A cutting press has a crankshaft that makes one turn per stroke at 224 rpm. It runs in two bearings in an iron frame, and this part serves at both ends.

- Shaft: 60 f7, with a 1.5 mm fillet at its front shoulder.
- Frame: a 72 H7 bore, 80 mm deep, with a faced seat 84 mm across.
- The faces that locate the shaft endways stand 4.1 mm (front) and 4.2 mm (rear) off the frame's faces. The bearing must take their rubbing.
- Grease arrives from the left through a 4 mm way, 38 mm behind the seat's face.
- Worst load: 86 kN at the front, 27 kN at the rear.
- At the rear, spent grease must not leave outward, where a brake runs.
- 400 a year, greased once a shift.

The load is high, the speed low and grease is regular, so I turn a plain flanged bush from cast CuSn12 tube. It is 80 mm long with its flange, of which 68 bear, less grooves and chamfers: 86,000 / (60 x 68) = 21 MPa.

The 4 mm flange fills the gap to the shaft's faces and leaves the end play. A 2 mm chamfer in the bore clears the shaft's fillet. The outside is 0.08 mm over 72 for the press fit, with a 3 mm lead-in. The bore is turned to 60.06, since pressing closes it by about that much.

A groove 6 mm wide and 1 deep runs round the bore at 38 mm, fed by a 4 mm hole. Being in the middle, it meets the frame's grease way at either end. Beside the flange a second groove, 64.2 x 3.3 mm, takes an O-ring 60 x 2.5. Only the rear bush gets the ring, but both have the groove, so there is one part to make.

The part in build123d (millimetres):

```python
"""Main bush."""

from collections import namedtuple
from build123d import *

Chamfer = namedtuple("Chamfer", "leg")
PRESS = {16: 0.03, 26: 0.055, 42: 0.065, 72: 0.08, 100: 0.09, 104: 0.09}  # on what is pressed into an H7 seat of that size
CLOSES = 0.8  # the share of it by which a bush's bore closes
BROKEN, BEVEL, NOSE, LEAD = map(Chamfer, (0.5, 1, 1.5, 2))  # edges of cut pieces
GREASE_WAY = 4
JOURNAL_D = 60
MAIN_SEAT_D = 72
MAIN_BUSH_L = 76
BUSH_FLANGE_D = 84
BUSH_FLANGE_T = 4
GROOVE_W, GROOVE_H, BUSH_LEAD = 6, 1, (3, 1)  # for grease, in the bushes; length and depth of the main bushes' lead-in
O_RING_GROOVE_D = 64.2
O_RING_GROOVE_W = 3.3
X = Vector(1, 0, 0)
Y = Vector(0, 1, 0)


def outline(corners):
    """A face through the corners, rounded or chamfered where a corner says so."""
    with BuildSketch() as face:
        Polygon(*[c[:2] for c in corners], align=None)
        for u, v, edge in (c for c in corners if len(c) == 3):
            corner = face.vertices().sort_by_distance((u, v, 0))[0]
            if isinstance(edge, Chamfer):
                chamfer(corner, edge.leg)
            else:
                fillet(corner, edge)
    return face.sketch


def turned(corners, axis=Axis.Z):
    """A revolved outline of (radius, place along Z or Y)."""
    with BuildPart() as part:
        with BuildSketch(Plane.XZ if axis == Axis.Z else Plane.XY):
            add(outline(corners))
        revolve(axis=axis)
    return part.part


def rod(at, way, d, length):
    return Solid.make_cylinder(d / 2, length, Plane(origin=at, z_dir=way))


def cut(*tools):
    add(list(tools), mode=Mode.SUBTRACT)


def drill(at, way, d, depth):
    cut(rod(at, way, d, depth))


def grease_groove(bore, y, width=GROOVE_W):
    """A groove round the bore of a bush along Y, fed by a hole toward -x."""
    drill((0, y - width / 2, 0), Y, bore + 2 * GROOVE_H, width)
    drill((0, y, 0), -X, GREASE_WAY, bore)


def unpressed(bore, seat):
    """Bore and outside of a bush as it is turned; in its seat the bore closes to H8."""
    return round(bore + CLOSES * PRESS[seat], 2), seat + PRESS[seat]


bore, seat = (d / 2 for d in unpressed(JOURNAL_D, MAIN_SEAT_D))
flange, face = BUSH_FLANGE_D / 2, -BUSH_FLANGE_T
with BuildPart() as bush:
    add(turned([(bore, face, LEAD), (flange, face, BROKEN), (flange, 0), (seat, 0),
                (seat, MAIN_BUSH_L - BUSH_LEAD[0]), (seat - BUSH_LEAD[1], MAIN_BUSH_L), (bore, MAIN_BUSH_L, BEVEL)], Axis.Y))
    grease_groove(JOURNAL_D, MAIN_BUSH_L / 2)
    drill((0, 0, 0), Y, O_RING_GROOVE_D, O_RING_GROOVE_W)  # for an O-ring 60 x 2.5

result = bush.part
```
